An idler's two discs must turn together on one shaft, inside a housing on a track tensioner. Dimensions run outward from the middle, the same both ways.

Bearings are 6306 (30 × 72 × 19), centred at 63.5 mm. Each disc's hub has a 30 mm bore from 73 to 104 mm, takes an 8 × 7 × 18 key, and bears with its inner end on the bearing's inner ring. A 3 mm washer and a thin M20 × 1.5 nut, 10 mm high, hold it on. A closed cap leaves room up to 121.5 mm.

Each disc pulls with up to 7.8 kN at 83.5 mm, when a stone jams the track. In a skid turn one rim also takes 1.8 kN sideways at a radius of 165 mm. The shaft runs in grease behind seals and is never serviced on hire. 200 needed a year.

The worst bending is at the bearing. The pull gives 7.8 kN × 20 mm = 156 N m and the side push 1.8 × 165 = 297 N m. Added outright, 453 N m on 30 mm makes 171 MPa. That reverses with every turn, so I use 42CrMo4, bought tempered.

It is turned from bar, with centre holes so that the bearing seats can be ground true. A 36 mm collar ends at 54 mm each way; nut, hub and inner ring clamp against it, and no spacer is needed. The corner at the collar is rounded to 0.8 mm.

The bearing seats are 30.01 mm, for a press fit. Beyond them the shaft drops to 29.98 mm, so the hubs slide on by hand. Key seats are milled 4 mm deep. A relief behind each thread gives the threading tool its run-out, so the nut can draw up fully. The tips end at 119 mm, 2.5 mm under the cap's roof.

The part in build123d (millimetres):

```python
"""Idler axle."""

from collections import namedtuple
from math import radians, tan
from build123d import *

DISC_GAP = 110
Set = namedtuple("Set", "bore d w ring collar nose neck seal_w housing clip_t groove_d shoulder cap")
IDLER_SET = Set(bore=30, d=72, w=19, ring=44.6, collar=36, nose=36, neck=50, seal_w=8, housing=84, clip_t=2.5, groove_d=75, shoulder=54, cap=57)  # 6306-2RS, DIN 3760 AS, DIN 472
END_FLOAT = 0.3
SEAL_GAP = 3
PRESS = 0.01
SLIP = 0.02
AXLE_M = 20
AXLE_NUT_H = 10
AXLE_PROUD = 2
RELIEF_D = 17.7
RELIEF_W = 3.15
CENTRE_DEPTH, COLLAR_R = 4, 0.8  # 60 degree centre holes
WHEEL_KEY_W = 8
WHEEL_KEY_H = 7
WHEEL_KEY_L = 18
WHEEL_KEY_SUNK = 4
KEY_FROM_END = 3
LEAD_IN, BREAK = 1, 0.5
POCKET_L = 8
WASHER = {10: (10.5, 20, 2), 20: (21, 37, 3)}  # ISO 7089


def slope(angle):
    return tan(radians(angle))


def half_section(points):
    """An outline of (radius, z) points to revolve about Z; a third number rounds that corner."""
    with BuildSketch(Plane.XZ, mode=Mode.PRIVATE) as section:
        with BuildLine():
            Polyline(*[point[:2] for point in points], close=True)
        make_face()
        for r, z, size in (point for point in points if len(point) > 2):
            fillet(section.vertices().sort_by_distance((r, z, 0))[0], size)
    return section.sketch


Along = namedtuple("Along", "clip nose seal mouth key floor seat tip")


def along(size):
    """From the track's middle: the circlip's outer face, the hub's nose on the bearing, the seal, the housing's mouth, the key's middle, the nut's floor, the axle's shoulder and its tip."""
    nose, floor = size.shoulder + size.w, DISC_GAP / 2 + size.cap - POCKET_L
    seal, seat = nose + SEAL_GAP, floor - BREAK
    return Along(size.shoulder - END_FLOAT / 2, nose, seal, seal + size.seal_w + LEAD_IN, seat - KEY_FROM_END - WHEEL_KEY_L / 2, floor, seat, floor + WASHER[AXLE_M][2] + AXLE_NUT_H + AXLE_PROUD)


def axle_end(size):
    """From the tip to the collar."""
    at, seat, thread = along(size), (size.bore - SLIP) / 2, AXLE_M / 2
    return [(thread - LEAD_IN, at.tip), (thread, at.tip - LEAD_IN), (thread, at.seat + RELIEF_W), (RELIEF_D / 2, at.seat + RELIEF_W), (RELIEF_D / 2, at.seat), (seat - BREAK, at.seat), (seat, at.seat - BREAK),
            (seat, at.nose - BREAK), ((size.bore + PRESS) / 2, at.nose - LEAD_IN), ((size.bore + PRESS) / 2, size.shoulder, COLLAR_R), (size.collar / 2, size.shoulder)]


def make_wheel_key():
    with BuildPart() as key:
        with BuildSketch(Plane.YZ):
            SlotOverall(WHEEL_KEY_L, WHEEL_KEY_W, rotation=90)
        extrude(amount=WHEEL_KEY_H)
    return key.part


def key_place(size):
    return Pos(size.bore / 2 - WHEEL_KEY_SUNK, 0, along(size).key)


size = IDLER_SET

key, tip = make_wheel_key(), along(size).tip
with BuildPart() as part:
    revolve(half_section([(0, 0), (0, tip - CENTRE_DEPTH), (CENTRE_DEPTH * slope(30), tip), *axle_end(size), (size.collar / 2, 0)]), Axis.Z)
    add(key_place(size) * key, mode=Mode.SUBTRACT)
    mirror(about=Plane.XY)

result = part.part
```
